This is the front grip of a hand plane. The user's palm presses it down and steers with it.

Heights are from the face that the grip stands on:
- A ring 28 mm inside and 1 mm high surrounds the foot.
- An upright spigot, 12 mm across, stands 10 mm high on the axis.
- A 5.56 mm rod rises from the spigot and ends at 55.5 mm.
- A round nut, 11 mm across and 16 mm long, takes 7 mm of the rod's end and clamps the grip. It is driven from above by a screwdriver and must not touch the palm.
- Press: 100 N downward.
- Dry and damp workshops, sweaty hands.
- 8,000 a year.

The palm wants a ball, and the fingers want a waist under it. I turn both from one piece of beech with the grain along the axis, and lacquer it against sweat. The ball is 40 mm across and the knob 65.8 mm high, measured at the rim of the nut's hole, which takes away the crown of the 66.5 mm outline.

The waist is about 21.5 mm across. Less the 7 mm rod hole, that leaves about 325 mm² of wood, so 100 N gives 0.3 MPa.

The foot fits inside the 28 mm ring, which centres it. A socket 13 mm across and 11 mm deep clears the spigot by 1 mm at its top, so the foot bears and not the spigot. About 6 mm of wood remains around the socket's inner end.

The nut seats at 48.5 mm, where it takes 7 mm of the rod. Its 11.5 mm hole is deep enough to leave the nut more than 1 mm below the rim.

The model, in CadQuery:

```python
"""Knob."""

import cadquery as cq

KNOB = [(13.5, 0), (15, 5), (9, 20), (20, 40), (20, 66.5), (0, 66.5)], [7, 17, 25, 19.5]
NUT_HOLE = 11.5
KNOB_NUT = 48.5
NUT_H = 16
ROD_HOLE = 7
KNOB_SOCKET_D = 13
KNOB_SOCKET = 11

points, radii = KNOB
skin = cq.Sketch().polygon([(0, 0), *points, (0, 0)])
for (x, z), radius in zip(points[1:-1], radii):
    skin = skin.reset().vertices(cq.NearestToPointSelector((x, z, 0))).fillet(radius)
skin = skin.reset()

socket = cq.Workplane("XY").circle(KNOB_SOCKET_D / 2).extrude(KNOB_SOCKET)
nut_hole = (
    cq.Workplane("XY").workplane(offset=KNOB_NUT).circle(NUT_HOLE / 2).extrude(2 * NUT_H)
)
rod_hole = cq.Workplane("XY").circle(ROD_HOLE / 2).extrude(KNOB_NUT + 2 * NUT_H)

knob = (
    cq.Workplane("XZ")
    .placeSketch(skin)
    .revolve(360, (0, 0, 0), (0, 1, 0))
    .cut(socket)
    .cut(nut_hole)
    .cut(rod_hole)
)

result = knob
```
